Liquid in a spin coater's bowl must not run into the gap round the spindle, so a roof that turns with the spindle at up to 6,000 rpm has to cover it, and users must be able to take it off for daily washing. From the spindle's step as datum, the spindle above is 24.4 mm across with a 22 x 1.5 mm O-ring in a groove at 2.5 mm, whose floor is 22.1 mm across, a drive pin further up reaches 12 mm from the axis, and the plate holder's hub, 40 mm across, comes down to 5.5 mm. The fixed parts to be covered are a housing that reaches to 2 mm below the datum and, around it, an upright tube of 50.8 mm that ends 3.2 mm below the datum and may stand up to 2 mm higher; the bowl's floor is 16 mm down, developer is 2.38% TMAH, and 150 are made a year.

Acetal copolymer (POM-C) resists the developer, is light at the rim and turns cleanly, so I turn the collar from rod in two chuckings. The homopolymer (POM-H) won't do, as so strong an alkali attacks it.

A skirt of 60 mm outside and 53.8 mm inside hangs 9 mm down. It overlaps the fixed tube by 5.8 mm with 1.5 mm of air all round, so liquid would have to climb inside a spinning skirt. The roof's underside lies on the datum, which still clears the tube at its highest. On top, the roof is flat to 40 mm and then falls 3 mm to the rim, so drops run outward.

No screw is needed. The 24.5 mm bore squeezes the O-ring by 0.3 mm, which seals and turns the collar, and it still slides over the drive pin by hand. The roof is 5 mm thick, 0.5 mm under the hub, so it can't climb.

The part in build123d (millimetres):

```python
"""Splash collar. An O-ring seals and turns it, and the chuck keeps it down. It pulls off by hand over the drive pin."""

from build123d import *

LEAD_IN = 0.7
COLLAR_D = 50.8
SPLASH_D = 60
SPLASH_H = 5
SPLASH_SKIRT = 9
SPLASH_BORE = 24.5
CHUCK_HUB_D = 40


def outline(*corners):
    """A face through corners (x, y), or (x, y, radius) where they are rounded."""
    with BuildSketch() as face:
        Polygon(*[corner[:2] for corner in corners], align=None)
        for x, y, radius in (corner for corner in corners if len(corner) == 3):
            fillet(face.vertices().sort_by_distance((x, y, 0))[0], radius)
    return face.sketch


def turned(*corners):
    """Half a section about z, through corners (diameter, z) or (diameter, z, radius)."""
    return Plane.XZ * outline(*[(d / 2, *rest) for d, *rest in corners])


with BuildPart() as collar:
    revolve(turned((SPLASH_BORE, LEAD_IN), (SPLASH_BORE + LEAD_IN, 0), (COLLAR_D + 3, 0), (COLLAR_D + 3, -SPLASH_SKIRT), (SPLASH_D, -SPLASH_SKIRT),
                   (SPLASH_D, SPLASH_H - 3), (CHUCK_HUB_D, SPLASH_H), (SPLASH_BORE, SPLASH_H)), Axis.Z)

result = collar.part
```
